- Extends a tool changer's output shaft out of the gearbox, so that three targets on it can pass fixed sensors.
- Datum: end face of the output shaft, tapped M12, 30 mm deep. Distances run away from the shaft.
- The rod turns with the shaft and slides 115 mm with it, toward the gearbox and back, once a minute over two shifts.
- Rod seal: for 20 mm diameter, fixed at 3 to 11 mm when the shaft is at rest. Oil on the gearbox side, dry sensors on the other.
- Targets: bore 20.1 mm, 10 mm thick, centred at 219, 242 and 265 mm. Each is set to any angle by hand and held by its own set screw.
- A lid closes the space at 283 mm.
- The joint must not work loose; a fitter tightens it before the rod seal, in its flange, is slid over the free end and the targets go on.
- Quantity: 300 a year.

About 115 mm of this rod slides through an oil seal at every change, so the surface must be hard and smooth. I take hardened and ground shaft steel of 20 mm and turn only its ends.

The rod is 275 mm long up to its shoulder. That leaves 5 mm beyond the last target and 8 mm to the lid. It stays plain and round, without flats or a keyway, because each target is timed by turning it on the rod.

An M12 thread, 15 mm long, goes into the output shaft. A 9.4 mm undercut, 3 mm wide, separates it from the 20 mm shoulder, so the shoulder seats squarely on the shaft's end instead of the thread jamming first. Thread-locking compound secures it.

For tightening, a 6 mm cross hole takes a bar. It lies at 253.5 mm, between the second and third target and far from the length that the seal touches in service. But the seal passes over the hole when it is fitted, and sharp edges there can cut the lip and let oil through to the sensors. So both mouths of the hole are rounded to a 1 mm radius all round, and polished.

The model, in OpenSCAD:

```openscad
// Target rod. z = 0 is the output shaft's end face and +z runs into the shaft,
// so the brief's distances are negative here.

$fn = 96;

SENSOR_Y = [-219, -242, -265];
ROD_D = 20;
ROD_END = SENSOR_Y[2] - 10;
NECK_D = 9.4;
NECK_TOP = 3;
HEAD_D = 12;
HEAD_TOP = 18;
CHAMFER = 1;
TOMMY_D = 6;
TOMMY_Z = (SENSOR_Y[1] + SENSOR_Y[2]) / 2;
MOUTH_R = 1;  // polished, because the rod seal passes over it
MOUTH_STEPS = 6;
eps = 0.1;

module turned() {
    rotate_extrude()
        polygon([
            [0, ROD_END],
            [ROD_D / 2 - CHAMFER, ROD_END],
            [ROD_D / 2, ROD_END + CHAMFER],
            [ROD_D / 2, -CHAMFER],
            [ROD_D / 2 - CHAMFER, 0],
            [NECK_D / 2, 0],
            [NECK_D / 2, NECK_TOP],
            [HEAD_D / 2 - CHAMFER, NECK_TOP],
            [HEAD_D / 2, NECK_TOP + CHAMFER],
            [HEAD_D / 2, HEAD_TOP - CHAMFER],
            [HEAD_D / 2 - CHAMFER, HEAD_TOP],
            [0, HEAD_TOP]
        ]);
}

// A point on the rounded mouth, at angle a round the hole and k steps from
// the hole's wall to the rod's surface. A ball of MOUTH_R touches both.
function mouth_point(a, k) =
    let (
        from_hole = TOMMY_D / 2 + MOUTH_R,
        from_rod = ROD_D / 2 - MOUTH_R,
        y = from_hole * cos(a),
        x = sqrt(from_rod * from_rod - y * y),
        to_wall = [0, -cos(a), -sin(a)],
        to_surface = [x, y, 0] / from_rod,
        way = to_wall * (MOUTH_STEPS - k) + to_surface * k
    )
    [x, y, from_hole * sin(a)] + way * (MOUTH_R / norm(way));

// The hole runs along x, as rings of points from one mouth to the other.
module tommy_hole() {
    mouth = [for (k = [0:MOUTH_STEPS])
        [for (j = [0:$fn - 1]) mouth_point(360 * j / $fn, k)]];
    outside = [for (p = mouth[MOUTH_STEPS]) [ROD_D / 2 + eps, p[1], p[2]]];
    half = concat(mouth, [outside]);
    rings = concat(
        [for (i = [len(half) - 1:-1:0]) [for (p = half[i]) [-p[0], p[1], p[2]]]],
        half
    );
    last = len(rings) - 1;
    translate([0, 0, TOMMY_Z])
        polyhedron(
            points = [for (ring = rings) each ring],
            faces = concat(
                [[for (j = [0:$fn - 1]) j]],
                [for (i = [0:last - 1], j = [0:$fn - 1])
                    let (a = i * $fn + j, b = i * $fn + (j + 1) % $fn)
                    each [[a, a + $fn, b + $fn], [a, b + $fn, b]]],
                [[for (j = [$fn - 1:-1:0]) last * $fn + j]]
            )
        );
}

difference() {
    turned();
    tommy_hole();  // for tightening it
}
```
